This part closes the drive end of a servo motor, carries its main bearing and bolts the motor to the machine. Distances run back from the mounting face.

- Machine: pilot 180 h7 x 4; four 14.5 mm holes on a 215 mm circle. A hub on the shaft's shoulder, level with the face, must turn clear.
- Aluminium housing: front at 25 mm, bore 169 mm x 11.5 deep. Eight M6 threads at (±56.5, ±76.5) and (±76.5, ±56.5); a 4 mm dowel at (45, -80) stands 6 mm out.
- Bearing: 100 x 25 mm, rear face at 40 mm, clamped by a plate on four M5 screws on a 118 mm circle.
- Shaft seal 62 x 8 mm. The bearing's circlip, about 59 mm across when opened, goes in from the front.
- Load: 2.8 kN radial, up to 100 °C. Along the shaft, the rear bearing's spring presses 0.32 kN forwards; when the machine pushes back with 0.6 kN, 0.28 kN back is left.
- Dust and splashing water stay out.
- M8 eye bolts fit on top and both sides. The motor's cable gland overhangs the top of the flange: its nut, 50 mm across, has its middle 26 mm left of the motor's, seen from the machine, and 33 mm above the flange.
- Outline within 200 mm square; 1,500 a year.

The bearing seat decides the material: iron grows nearly as much as the bearing when hot, while aluminium would loosen it. At this volume a sand casting suits, with machined fits and 2-degree draft in the hollows.

The flange is 188 mm square and 25 mm thick. Ten pockets in front and four hollows behind leave a 7 mm web where they overlap. Ribs between the hollows carry the M5 threads.

The bearing seat is 24.75 mm deep, so the 25 mm bearing stands 0.25 mm proud and the plate always clamps it. In front, a 60 mm opening lets the circlip through and leaves a 1 mm ledge for the seal.

The face inside the pilot lies 1.5 mm back, clear of the hub. The M6 heads sink 7 mm; their counterbores cut 0.9 mm into the pilot's edge, which I accept. The spigot has 0.1 mm of play and an O-ring groove. It does the centring, so the dowel hole is a loose 4.2 mm.

The top eye bolt's thread stands 22 mm right of the middle, seen from the machine. Its 36 mm eye swings 18 mm out, and on the middle the cable gland's nut would leave it 6 mm. Here the two axes pass 48 mm apart sideways; the eye takes 18 mm and the nut 28.5 mm at its corners, so the bolt screws in with the gland on and 1.5 mm to spare. On its other side the eye just clears the motor's signal socket with the cap on, but a signal cable must be unplugged first. A motor hung from this eye alone leans a little to one side.

CAD program (CadQuery, mm):

```python
"""Front shield. The mounting face is z = 0 and z points to the machine, so places behind the face are negative.

Names that end in _X are places along z. Seen from the machine, x points right and y up.
"""

from math import cos, radians, sin, tan
import cadquery as cq

CLEARANCE = {3: 3.4, 4: 4.5, 5: 5.5, 6: 6.6}
PITCH = {3: 0.5, 4: 0.7, 5: 0.8, 6: 1, 8: 1.25, 10: 1.5}
LEAD_IN = 0.5
SPIGOT_PLAY = 0.1  # H8 / f7
CAST_DRAFT = 2
CAST_STOCK = 2.5
FRAME = 188
HALF = FRAME / 2
FLANGE_T, FLANGE_CORNER = 25, 16.5
MOUNT_PCD, MOUNT_HOLE = 215, 14.5
PILOT_D, PILOT_BORE, PILOT_H = 179.98, 167, 4  # 180 h7
FACE_X = -1.5  # the face inside the pilot lies back, so that a hub on the shaft's shoulder turns clear
POCKETS, POCKET_DEPTH = 10, 10
POCKET_RADII = (50.5, 61, 71)
POCKET_LEADING, POCKET_TRAILING = (83.5, 92.5, 100.5), (57.5, 65.5, 73.5)  # degrees at those radii
RING_GROOVE_ID, RING_GROOVE_OD, RING_GROOVE_DEPTH = 68, 83, 4
LIFT_THREAD, LIFT_SINK_D, LIFT_X = 8, 9.5, -17.5
LIFT_AT = {0: (HALF, 0), 90: (22, HALF), 180: (-HALF, 0)}  # by angle; the top one stands aside, so that its eye turns clear of the cable gland
LIFT_DEPTH = 15  # for a DIN 580 eye bolt
TIE_THREAD = 6
TIE_NEAR = 56.5
TIE_FAR = 76.5
TIE_SINK_D, TIE_SINK_DEPTH = 12, 7
SPIGOT_H, FRONT_SPIGOT_D = 11, 169
FRONT_HUB_D, FRONT_WEB_X = 133, -17
BACK_POCKET_RADII, BACK_RIB = (58, 71), 17
DOWEL_AT = (45, -80)
DOWEL_REAMED = 7
DOWEL_SLIP_D = 4.2  # the spigots centre the shields; the dowels only clock them
FRONT_BEARING = (45, 100, 25)  # 6309: bore, outside, width
FRONT_BEARING_X = -40
FRONT_SHOULDER_D = 88
CLIP_ROOM = 3
BEARING_PROUD = 0.25  # more than the 0.12 by which a 6309 may be narrow, so the retainer always clamps it
FRONT_HUB_X = FRONT_BEARING_X + BEARING_PROUD
SEAL_D = 62
SEAL_X = FACE_X - 8.5
SEAL_SHOULDER_D = 60  # the opened circlip goes in through it
RETAINER_PCD = 118
RETAINER_THREAD, RETAINER_DEPTH = 5, 14
ORING_CORD = 2
ORING_GROOVE_W = 2.65
ORING_GROOVE_DEPTH = 1.5
ORING_Z = 2.6
FRONT_ORING = FRONT_SPIGOT_D - 2 * ORING_GROOVE_DEPTH
TIE_POINTS = [(sx * a, sy * b) for a, b in ((TIE_NEAR, TIE_FAR), (TIE_FAR, TIE_NEAR)) for sx in (1, -1) for sy in (1, -1)]
FLIP = cq.Location((0, 0, 0), (180, 0, 0))


def polar(r, angle):
    return r * cos(radians(angle)), r * sin(radians(angle))


def bolt_circle(pcd, count=4, first=45):
    return [polar(pcd / 2, first + k * 360 / count) for k in range(count)]


def turned(*points):
    """A round piece from its half section (r, z)."""
    return cq.Workplane("XZ").polyline(points).close().revolve(360, (0, 0, 0), (0, 1, 0))


def o_ring_groove(root, z):
    low, high = z - ORING_GROOVE_W / 2, z + ORING_GROOVE_W / 2
    return turned((root / 2, low), (root / 2 + ORING_CORD, low), (root / 2 + ORING_CORD, high), (root / 2, high))


def blind_hole(d, depth, drill=None, drilled=None):
    """A hole down from z = 0; below it the drill goes on and ends in its point."""
    drill, drilled = drill or d, drilled or depth
    step = [(drill / 2, -depth), (drill / 2, -drilled)] if drilled > depth else []
    return turned((0, 0), (d / 2, 0), (d / 2, -depth), *step, (0, -drilled - drill / 2 / tan(radians(59))))


def tap_drill(d):
    return round(d - PITCH[d] + 0.01, 1)


def drilled_depth(d, depth):
    return depth + 3 * PITCH[d]


def tapped_hole(d, depth):
    return blind_hole(d, depth, tap_drill(d), drilled_depth(d, depth))


def face_pocket():
    """One of the swept pockets in the front shield's face, from the casting's skin down."""
    leading, trailing = ([polar(r, a) for r, a in zip(POCKET_RADII, side)] for side in (POCKET_LEADING, POCKET_TRAILING))
    inner_middle, outer_middle = (polar(POCKET_RADII[i], (POCKET_LEADING[i] + POCKET_TRAILING[i]) / 2) for i in (0, 2))
    outline = (
        cq.Workplane("XY")
        .moveTo(*trailing[0])
        .threePointArc(trailing[1], trailing[2])
        .threePointArc(outer_middle, leading[2])
        .threePointArc(leading[1], leading[0])
        .threePointArc(inner_middle, trailing[0])
        .close()
    )
    mouth = cq.Sketch().face(outline.val())
    for corner, radius in ((trailing[2], 6), (trailing[0], 2.2), (leading[0], 2.2), (leading[2], 2.2)):
        mouth = mouth.reset().vertices(cq.selectors.NearestToPointSelector((*corner, 0))).fillet(radius)
    return (
        cq.Workplane(origin=(0, 0, CAST_STOCK))
        .placeSketch(mouth.reset())
        .extrude(-POCKET_DEPTH - CAST_STOCK, taper=CAST_DRAFT)
        .faces("<Z").edges().fillet(1.5)
    )


def back_pocket():
    """One of the four hollows between the front shield's hub, ribs and spigot."""
    skin = FRONT_HUB_X - CAST_STOCK
    middle = BACK_RIB / 2 - 1 + HALF / 2
    mouth = (
        cq.Sketch()
        .circle(BACK_POCKET_RADII[1] + 1)
        .circle(BACK_POCKET_RADII[0] - 1, mode="s")
        .push([(middle, middle)])
        .rect(HALF, HALF, mode="i")
        .reset()
        .vertices()
        .fillet(5)
        .reset()
    )
    return (
        cq.Workplane(origin=(0, 0, skin))
        .placeSketch(mouth)
        .extrude(FRONT_WEB_X - skin, taper=CAST_DRAFT)
        .faces(">Z").edges().fillet(3)
    )


bore, seat = FRONT_BEARING[1] / 2, FRONT_BEARING_X + FRONT_BEARING[2]
pilot, spigot, c = PILOT_D / 2, (FRONT_SPIGOT_D - SPIGOT_PLAY) / 2, LEAD_IN
spigot_end = -FLANGE_T - SPIGOT_H

shield = cq.Workplane("XY").rect(FRAME, FRAME).extrude(-FLANGE_T).edges("|Z").chamfer(FLANGE_CORNER)
# Pilot ring
shield = shield.union(turned((PILOT_BORE / 2, 0), (pilot, 0), (pilot, PILOT_H - c), (pilot - c, PILOT_H), (PILOT_BORE / 2 + c, PILOT_H), (PILOT_BORE / 2, PILOT_H - c)))
# Sunken face inside it
shield = shield.cut(cq.Workplane("XY").circle(PILOT_BORE / 2).extrude(FACE_X))
# Spigot and bearing hub
shield = shield.union(turned((0, -FLANGE_T), (spigot, -FLANGE_T), (spigot, spigot_end + c), (spigot - c, spigot_end), (FRONT_HUB_D / 2, spigot_end), (FRONT_HUB_D / 2, FRONT_HUB_X), (0, FRONT_HUB_X)))
shield = shield.cut(o_ring_groove(FRONT_ORING, -FLANGE_T - ORING_Z))
# Seal seat, room for the circlip, bearing seat
shield = shield.cut(turned((0, FACE_X), (SEAL_D / 2 + c, FACE_X), (SEAL_D / 2, FACE_X - c), (SEAL_D / 2, SEAL_X), (SEAL_SHOULDER_D / 2, SEAL_X), (SEAL_SHOULDER_D / 2, seat + CLIP_ROOM),
                           (FRONT_SHOULDER_D / 2, seat + CLIP_ROOM), (FRONT_SHOULDER_D / 2, seat), (bore, seat), (bore, FRONT_HUB_X + c), (bore + c, FRONT_HUB_X), (0, FRONT_HUB_X)))
# Ring groove round the seal
shield = shield.cut(cq.Workplane(origin=(0, 0, FACE_X)).circle(RING_GROOVE_OD / 2).circle(RING_GROOVE_ID / 2).extrude(-RING_GROOVE_DEPTH))
shield = shield.cut(turned((RING_GROOVE_OD / 2, FACE_X), (RING_GROOVE_OD / 2 + 1, FACE_X), (RING_GROOVE_OD / 2, FACE_X - 1)))

front, back = face_pocket(), back_pocket()
for k in range(POCKETS):
    shield = shield.cut(front.rotate((0, 0, 0), (0, 0, 1), k * 360 / POCKETS))
for k in range(4):
    shield = shield.cut(back.rotate((0, 0, 0), (0, 0, 1), 45 + k * 90))

shield = shield.pushPoints(bolt_circle(MOUNT_PCD)).hole(MOUNT_HOLE)
shield = (
    shield.copyWorkplane(cq.Workplane(origin=(0, 0, PILOT_H)))
    .pushPoints(TIE_POINTS)
    .cboreHole(CLEARANCE[TIE_THREAD], TIE_SINK_D, TIE_SINK_DEPTH + PILOT_H)
)

lifting, retaining, dowel = tapped_hole(LIFT_THREAD, LIFT_DEPTH), tapped_hole(RETAINER_THREAD, RETAINER_DEPTH), blind_hole(DOWEL_SLIP_D, DOWEL_REAMED)
lifting_sink = turned((0, 0), (LIFT_SINK_D / 2, 0), (0, -LIFT_SINK_D / 2))
# Threads for a lifting eye: on top and on each side
for a, at in LIFT_AT.items():
    place = cq.Plane(origin=(*at, LIFT_X), normal=(*polar(1, a), 0)).location
    shield = shield.cut(lifting.val().moved(place)).cut(lifting_sink.val().moved(place))
for at in bolt_circle(RETAINER_PCD):
    shield = shield.cut(retaining.val().moved(cq.Location((*at, FRONT_HUB_X)) * FLIP))
shield = shield.cut(dowel.val().moved(cq.Location((*DOWEL_AT, -FLANGE_T)) * FLIP))

result = shield
```
